An air piston pushes this wedge between two rollers to close the jaws of a cutting tong.

- Datum: the wedge's rear face with the jaws closed, on the centreline and half way between two plates 15 mm apart.
- Rod: M5 stud, 7.5 mm long, 3.25 mm above the datum axis. Thrust 424 N, stroke 24 mm, and up to 2 mm more.
- Rollers: 11 mm across, 7.8 wide. Closed, their centres are at X 6.5, Y ±19.5. With the wedge 24 mm back, they are at X 29.8, Y ±12.2 from its rear face.
- Each roller needs at least 780 N over the last 4.6° of the jaws' 7° swing, and 450 N before.
- Each plate has a guide groove 10 mm wide, 2.5 deep. One roller alone may push sideways with 1.58 kN.
- Behind, the wedge enters a throat 32.6 mm wide. Ahead, a spring crosses at X 37.7.
- 300 a year, greased once.

The force sets the angles. For 780 N, sin α may be at most 424 / (2 × 780), or 15.8°. I take 15° for the flanks, which gives 819 N. The nose can be steeper to save stroke: 28° gives 452 N. A 10 mm radius joins them.

Through the given roller positions, this makes a wedge 31.1 mm wide at the heel and 30 mm long. It passes the throat and stays clear of the spring.

The tongue is 13 mm thick, so the rollers bear with their whole width. A foot 9.9 mm wide and 19.85 high runs the full length in both grooves. It gives the side push about 110 mm², a mean of 14 MPa, and the rollers always press within its length.

Line contact reaches roughly 870 MPa on the flanks and 1,090 MPa where they run into the 10 mm radius, or 1,230 and 1,530 MPa if one roller takes the whole thrust, so the part is milled from O1 tool steel, induction-hardened on the tongue's sides and ground there. The M5 thread sits 3.25 mm above the middle, where the foot backs it.

CAD program (build123d, mm):

```python
"""Wedge."""

from math import atan2, cos, degrees, hypot, radians, sin, tan
from build123d import *

CORE = {3: 2.5, 4: 3.3, 5: 4.2}
POINT = 140
LEAD = 0.3
BLOCK_H = 34.5
PLATE_T = 6.5
GAP = 15
AXIS_Z = BLOCK_H / 2
MID_Z = PLATE_T + GAP / 2
THROAT_W = 32.6
BORE_FLOOR = 3.5
GUIDE_W, GUIDE_H = 10, 2.5  # the groove in which the wedge's foot slides
PIVOT_X, PIVOT_Y = 132, 10
ROLLER_X = -59
ROLLER_Y = 9.5
ROLLER_D = 11
SWING = 7
STROKE = 24  # until the jaws touch; the rest of the bore takes up play, bending, tolerances and wear
SOCKET_FLOOR = 3.2
ROD_L = 35.8
FOOT_W, FOOT_T = GUIDE_W - 0.1, GAP + 2 * GUIDE_H - 0.15  # as long as the wedge, so that the rollers always press within its guide
TONGUE_T, WEDGE_L, ROOT_R = 13, 30, 1  # the rollers bear with their whole width
FLANK, NOSE, KNEE_R = 15, 28, 10  # half angles, and the blend between them
WEDGE_THREAD_H, WEDGE_DRILL_H = 8.8, 10.1
PISTON_X = BORE_FLOOR + STROKE
WEDGE_X = PISTON_X + SOCKET_FLOOR + ROD_L


def polar(centre, radius, angle):
    return centre[0] + radius * cos(radians(angle)), centre[1] + radius * sin(radians(angle))


def mirrored(side):
    """The counter-clockwise outline that has this side at +y."""
    return [(x, -y) for x, y in side] + side[::-1]


def point_h(d, angle):
    return d / 2 / tan(radians(angle / 2))


def drilling(d, depth, thread=0, thread_depth=0, point=POINT):
    """The room of a blind hole below z = 0, with its drill point and thread."""
    mouth = [(thread / 2, 0), (thread / 2, -thread_depth), (d / 2, -thread_depth)] if thread else [(d / 2, 0)]
    with BuildPart(mode=Mode.PRIVATE) as room:
        with BuildSketch(Plane.XZ):
            Polygon((0, 0), *mouth, (d / 2, -depth), (0, -depth - point_h(d, point)), align=None)
        revolve(axis=Axis.Z)
    return room.part


def cam_line(angle, swing, travel, stock=0.0):
    """Slope and height of the wedge's side that touches the roller at that swing and return travel."""
    arm = degrees(atan2(ROLLER_Y, ROLLER_X)) + swing
    roller = polar((PIVOT_X - WEDGE_X + travel, PIVOT_Y), hypot(ROLLER_X, ROLLER_Y), arm)
    x, y = polar(roller, ROLLER_D / 2 - stock, 270 - angle)
    slope = tan(radians(angle))
    return slope, y + slope * x


def tongue_side(stock=0.0):
    """Heel, knee (before it is blended) and tip; stock is what flank and nose keep for grinding."""
    flank, flank_h = cam_line(FLANK, 0, 0, stock)
    nose, nose_h = cam_line(NOSE, SWING, STROKE, stock)
    knee = (nose_h - flank_h) / (nose - flank)
    return [(0, flank_h), (knee, flank_h - flank * knee), (WEDGE_L, nose_h - nose * WEDGE_L)]


with BuildPart() as wedge:
    with BuildSketch(Plane.YZ) as section:
        Rectangle(FOOT_W, FOOT_T)
        Rectangle(THROAT_W, TONGUE_T)
        fillet(section.vertices().sort_by_distance((0, 0, 0))[:4], ROOT_R)
    extrude(amount=WEDGE_L)
    levels = wedge.edges().group_by(Axis.Z)
    chamfer(levels[0] + levels[-1], LEAD)
    with BuildSketch() as plan:
        Polygon(*mirrored(tongue_side()), align=None)
        fillet(plan.vertices().group_by(Axis.X)[1], KNEE_R)
    extrude(amount=FOOT_T, both=True, mode=Mode.INTERSECT)
    with Locations(Location((0, 0, AXIS_Z - MID_Z), (0, -90, 0))):
        add(drilling(CORE[5], WEDGE_DRILL_H, 5, WEDGE_THREAD_H), mode=Mode.SUBTRACT)

result = wedge.part
```
